- Joins three things on a sliding gripper bar: the bar, the rear of one air cylinder and the rod of another. Both cylinders share one axis.
- Bar: top face 14 mm below the axis. M6 clearance holes, reached from below, lie 7 mm behind its front edge and 12 mm either side of the axis.
- Front cylinder: ISO 15552, 40 mm bore, rear cap 54 mm square, M6 threads on a 38 mm square, spigot 35 x 4 mm. Its face may lie 10 to 20 mm ahead of the bar's edge.
- Rear rod: ends in a 26 mm shoulder with a 13 mm spigot, 14.7 mm long. A 24 x 2 mm washer and an M8 bolt with a 5.3 mm head close it. It needs 0.5 mm of float all round and 0.2 mm endwise.
- Loads: 1,178 N push and 990 N pull from the rear; 754 N push and 633 N pull from the front. Both cylinders may act at once.
- 20 a year.

Keeping both cylinders on one axis makes this a stepped block: a 54 mm square plate, 13 mm thick, in front of the bar, and a 14 mm pad resting on it. It is milled from 6061-T6, cylinder side first.

- **Pull:** the plate bears on the bar's front edge.
- **Push:** two M6 screws enter the pad from below. At about 9 kN each and a friction of 0.15 they hold 2.7 kN. The front cylinder's pull adds to the rear rod's push, so they face 1,178 + 633 = 1,811 N, and hold it 1.5 times over.
- **Float:** a 14 mm hole takes the 13 mm spigot and a 25 mm bore takes the washer. The web between is 14.5 mm, which leaves the 0.2 mm endwise.
- **Cylinder:** a 35 mm seat, 4.5 mm deep, centres its spigot. The bolt head inside stops 1 mm short of it.

The bar covers the heads of the lower cylinder screws, so the yoke must be bolted to its cylinder before it goes on.

CAD program (FreeCAD, mm):

```python
"""Yoke. Joins a shift cylinder's rod to the back of a row cylinder, and both to the rear bar, whose front edge lies on x = 0."""

import FreeCAD as App
import Part
from FreeCAD import Vector

ROW_STEP = 35
BAR_T = 10
BAR_Z = 76
BAR_TOP = BAR_Z + BAR_T
DRIVE_Z = 100
YOKE_T, YOKE_PAD, YOKE_SCREW_Y = 13, 14, 12
JOINT_SPIGOT = 13
JOINT_FLOAT = 0.5
JOINT_WEB = 14.5
JOINT_WASHER = (24, 2)
ROWS = dict(bore=40, stroke=2 * ROW_STEP, side=54, body=175, cap=26, square=38, screw=6, spigot=35, nose=21, rod=16, reach=30, thread=12, pitch=1.25, end=24, flats=13)
DOWN = Vector(0, 0, -1)
REAR = Vector(1, 0, 0)
FRONT = Vector(-1, 0, 0)
SIDES = (-1, 1)
COARSE = {4: 0.7, 5: 0.8, 6: 1, 8: 1.25, 10: 1.5, 12: 1.75}
CLEAR = {4: 4.5, 5: 5.5, 6: 6.6, 8: 9, 10: 11}


def grid(width, height):
    return [(a * width / 2, b * height / 2) for a in SIDES for b in SIDES]


def drill(shape, way, points, d, depth):
    """Holes from points into the work; way points out of it, as a screw's does."""
    return shape.cut([Part.makeCylinder(d / 2, depth, Vector(*p), -way) for p in points])


def sink(shape, way, points, d, mouth):
    """A 90 degree cone from mouth down to d."""
    return shape.cut([Part.makeCone(mouth / 2, d / 2, (mouth - d) / 2, Vector(*p), -way) for p in points])


def seat(shape, way, points, d, depth, lead=0.5):
    shape = drill(shape, way, points, d, depth)
    return sink(shape, way, points, d, d + 2 * lead)


def tap(shape, way, points, d, depth, pitch=None):
    """A blind thread, with its core drilled three pitches on."""
    pitch = pitch or COARSE[d]
    shape = drill(shape, way, points, d, depth)
    return drill(shape, way, points, round(d - pitch + 0.01, 1), depth + 3 * pitch)


side, square, low = ROWS["side"], ROWS["square"], BAR_TOP - DRIVE_Z
yoke = Part.makeBox(YOKE_T, side, side, Vector(-YOKE_T, -side / 2, -side / 2))
pad = Part.makeBox(YOKE_PAD, side, side / 2 - low, Vector(0, -side / 2, low))
yoke = yoke.fuse(pad).removeSplitter()
yoke = seat(yoke, FRONT, [(-YOKE_T, 0, 0)], ROWS["spigot"], 4.5)
corners = [(YOKE_PAD, u, v) for u, v in grid(square, square)]
yoke = drill(yoke, REAR, corners, CLEAR[6], YOKE_PAD + YOKE_T)
yoke = drill(yoke, REAR, [c for c in corners if c[2] > 0], 11, 6.5)
yoke = drill(yoke, REAR, [c for c in corners if c[2] < 0], 11, YOKE_PAD + 6.5)
yoke = drill(yoke, REAR, [(YOKE_PAD, 0, 0)], JOINT_SPIGOT + 2 * JOINT_FLOAT, YOKE_PAD + YOKE_T)
yoke = drill(yoke, FRONT, [(-YOKE_T, 0, 0)], JOINT_WASHER[0] + 2 * JOINT_FLOAT, YOKE_T + YOKE_PAD - JOINT_WEB)
yoke = tap(yoke, DOWN, [(YOKE_PAD / 2, s * YOKE_SCREW_Y, low) for s in SIDES], 6, 12)

result = yoke.removeSplitter()
Part.show(result)
```
